- Gives lift beside the arm's mount under a swimming robot's hull: at least 1.6 kg net each, at 20 m depth.
- Coordinates: x along the hull's axis, negative toward the wall; depth down from that axis; offset sideways from the middle plane.
- A flat support plate on each side has its outer face at offset 117. Two floats share the 155 mm outside it; a thruster duct follows.
- The hull's edge reaches depth 399 there.
- The arm's mounting plane slopes at 45° from (x -112, depth 432) to (-312, 632). Stay on the hull's side.
- As the hull turns on its base, steering units sweep a ring of radius 390 to 460 about the axis, up to x = -320. The rest of the base stays behind x = -356.
- Eight a year.

The room is an odd wedge, so the shape follows its neighbours. I rout it from a 75 mm slab of rigid closed-cell foam of 150 kg/m³, a grade for 20 m of water. Two blocks take 150 of the 155 mm, and the flat faces are bonded.

The top edge lies at depth 402, 3 mm under the hull's edge. The sloping edge keeps about 2 mm from the arm's mounting plane. Toward the wall, the block stops at x = -308 down to depth 470, which clears the sweeping steering units. Below their ring it widens to x = -352, 4 mm short of the base's limit.

The outline encloses about 29,400 mm², so a block displaces 2.2 litres and weighs 0.33 kg. That leaves nearly 1.9 kg of lift.

The outer corners are rounded by 10 to 20 mm, because sharp foam edges crumble. There are no holes or pockets, so one profile cut finishes the block.

The part in CadQuery (millimetres):

```python
"""Mount float. x is the brief's; y is up, so a depth is -y; z = 0 is a flat face of the block, not the middle plane."""

import cadquery as cq

MOUNT_FLOAT_T = 75
HULL_REACH = -356  # below the ring of the steering units, the base stays behind this x as the hull turns

# Corners (x, y, radius). Keeps mostly within the support plate's outline, on the hull's side of the arm's mounting plane.
mount_float_outline = [
    (-308, -402, 10),
    (-112, -402, 10),
    (-112, -429, 10),
    (-312, -629, 15),
    (HULL_REACH + 4, -584, 20),
    (HULL_REACH + 4, -520, 20),
    (-308, -470, 20),
]

block = cq.Workplane("XY").polyline([(x, y) for x, y, _ in mount_float_outline]).close().extrude(MOUNT_FLOAT_T)
for x, y, radius in mount_float_outline:
    block = block.edges(cq.selectors.NearestToPointSelector((x, y, MOUNT_FLOAT_T / 2))).fillet(radius)

result = block
```
